This arbor turns the short pointer that counts a dial indicator's turns; a hairspring on it keeps the train free of backlash. Heights run forward from the front face of its rear jewel.

- Jewels: 0.8 mm bores, 1 mm thick, at -1 to 0 and 5.4 to 6.4. Pivot play 0.008 mm, end shake 0.05 mm at each end.
- Driving wheel: 32 teeth, module 0.3, 20 degrees, shifted in 0.55; 7.8 mm away, at 0.6 to 1.4. It turns 112.5 degrees while the arbor turns 180.
- Hairspring collet: bore 1.605 mm, 1.2 mm long, rear face at 1.7.
- Pointer hub: bore 0.75 mm, at 7.6 to 8.5, pushed on until 0.015 mm tight at its mouth, and removable.
- The arbor's rear end rests on an anvil behind the jewel meanwhile. The jewel lies 0.2 mm deep in a 1.98 mm hole, which the anvil enters.
- Another pointer passes at 8.9.
- Torque up to 0.11 N mm; up to 1,000 strokes a shift.
- 8,000 a year.

The angles ask for 32 × 112.5 / 180 = 20 teeth, and the 7.8 mm spacing agrees. The teeth are shifted out by 0.55 module to match the wheel, and run from 0.3 to 1.7, which is 0.3 mm beyond the wheel on each side.

Teeth and shaft are one piece of 420 stainless, turned, hobbed and hardened, with ground pivots. The torque is tiny; wear in the jewels decides the material. The collet's seat, at 1.62 mm, is thinner than the tooth roots, so the hob can run out over it. The collet comes to rest against the leaves.

Pivots are 0.792 mm, with 1.2 mm shoulders set 0.05 mm clear of the jewels. The rear pivot stands 0.1 mm proud of its jewel, so the anvil carries the push and the jewel does not.

In front the pivot runs into a 1:50 taper, 2 mm long, which measures 0.765 mm at the hub's mouth. Both ends are pointed to find their holes.

The part in CadQuery (millimetres):

```python
"""Counter pinion, along Z with its front toward +Z; the front face of its rear jewel is at z = 3.6."""

from math import acos, cos, degrees, pi, radians, sin, tan
import cadquery as cq


def polar(r, angle):
    return r * cos(radians(angle)), r * sin(radians(angle))


PRESS = 0.02
PIVOT_PLAY = 0.008  # the pivots run close in their jewels, as their play shows in the reading when the spindle reverses
LEAD = 0.2  # lead-in of the collet's seat
CASE_FRONT = 8.4
MODULE = 0.3
SHIFT, TOPPING, PRESSURE_ANGLE = 0.55, 0.1, 20  # pinions are shifted out, free of undercut, and topped; wheels are shifted in
BACKLASH = 0.01
COUNTER_TEETH = 20
POINTER_T = 0.2
HUB_T = 0.4
SHORT_LEVEL = 11.5
TAPER, TAPER_LENGTH = 1 / 50, 2  # each hub is pushed up this taper until it is 0.015 tight at its mouth
PILLAR_LENGTH = 4.8
BRIDGE_FRONT = CASE_FRONT - PILLAR_LENGTH
JEWEL_BORE = 0.8
JEWEL_T = 1
JEWEL_LEVEL = 9
END_SHAKE = 0.05
PIVOT_D, POINT_D, POINT_LENGTH, ARBOR_D = JEWEL_BORE - PIVOT_PLAY, 0.4, 0.25, 1.2
PIVOT_LENGTH = JEWEL_T + 0.1  # rear pivots stand proud of their jewels, to rest on an anvil while the pointers are pressed on
WHEEL_T = 0.8
WHEEL_BORE = 1.6
REAR_WHEEL = 4.2
LEAF_SPARE = 0.3
COLLET_LEVEL = REAR_WHEEL + WHEEL_T + LEAF_SPARE


def stepped(start, *steps):
    """The outline of a solid shaft, from its start and its (diameter, end) steps; a step with two diameters is a cone."""
    profile = [(0, start)]
    for *d, end in steps:
        profile += [(d[0] / 2, profile[-1][1]), (d[-1] / 2, end)]
    return list(dict.fromkeys(profile + [(0, profile[-1][1])]))


def led_in(d, end):
    """The steps of a press seat with its lead-in."""
    return [(d, end - LEAD), (d, d - LEAD, end)]


def staff(leaves_end, pointer_level):
    """An arbor's outline: pointed pivot, shoulder, seat, shoulder, pivot, a hub's taper, point."""
    rear, tip = BRIDGE_FRONT - PIVOT_LENGTH, pointer_level + POINTER_T + HUB_T
    seat = led_in(WHEEL_BORE + PRESS, leaves_end + WHEEL_T + LEAF_SPARE)
    nose = PIVOT_D - TAPER * TAPER_LENGTH
    return stepped(
        rear,
        (POINT_D, PIVOT_D, rear + POINT_LENGTH),
        (PIVOT_D, BRIDGE_FRONT + END_SHAKE),
        (ARBOR_D, leaves_end),
        *seat,
        (ARBOR_D, JEWEL_LEVEL - END_SHAKE),
        (PIVOT_D, tip - POINT_LENGTH - TAPER_LENGTH),
        (PIVOT_D, nose, tip - POINT_LENGTH),
        (nose, POINT_D, tip),
    )


def gear(teeth, shift, level, thickness):
    """Involute teeth, one of them on +x."""
    alpha = radians(PRESSURE_ANGLE)
    tip = (MODULE * (teeth + 2 + 2 * shift) - TOPPING) / 2
    base, root = MODULE * teeth / 2 * cos(alpha), MODULE * (teeth / 2 + shift - 1.25)
    half = (pi / 2 + 2 * shift * tan(alpha) - BACKLASH / MODULE) / teeth + tan(alpha) - alpha

    def flank(r, side, angle):
        roll = acos(min(1, base / r))
        return polar(r, angle + side * degrees(half - tan(roll) + roll))

    steps = 6  # a gear's flank takes three arcs
    radii = [base + (tip - base) * (k / steps) ** 1.5 for k in range(steps + 1)]
    pitch = 360 / teeth
    outline = cq.Workplane("XY", origin=(0, 0, level)).moveTo(*flank(root, -1, 0))
    for tooth in range(teeth):
        angle = tooth * pitch
        outline = outline.lineTo(*flank(base, -1, angle))
        for k in range(0, steps, 2):
            outline = outline.threePointArc(flank(radii[k + 1], -1, angle), flank(radii[k + 2], -1, angle))
        outline = outline.threePointArc(polar(tip, angle), flank(tip, 1, angle))
        for k in range(steps, 0, -2):
            outline = outline.threePointArc(flank(radii[k - 1], 1, angle), flank(radii[k - 2], 1, angle))
        outline = outline.lineTo(*flank(root, 1, angle))
        outline = outline.threePointArc(polar(root, angle + pitch / 2), flank(root, -1, angle + pitch))
    return outline.close().extrude(thickness)


LEAVES_START = REAR_WHEEL - LEAF_SPARE

arbor = (
    cq.Workplane("XZ")
    .polyline(staff(COLLET_LEVEL, SHORT_LEVEL))
    .close()
    .revolve(360, (0, 0, 0), (0, 1, 0))
)
result = arbor.union(gear(COUNTER_TEETH, SHIFT, LEAVES_START, COLLET_LEVEL - LEAVES_START))
```
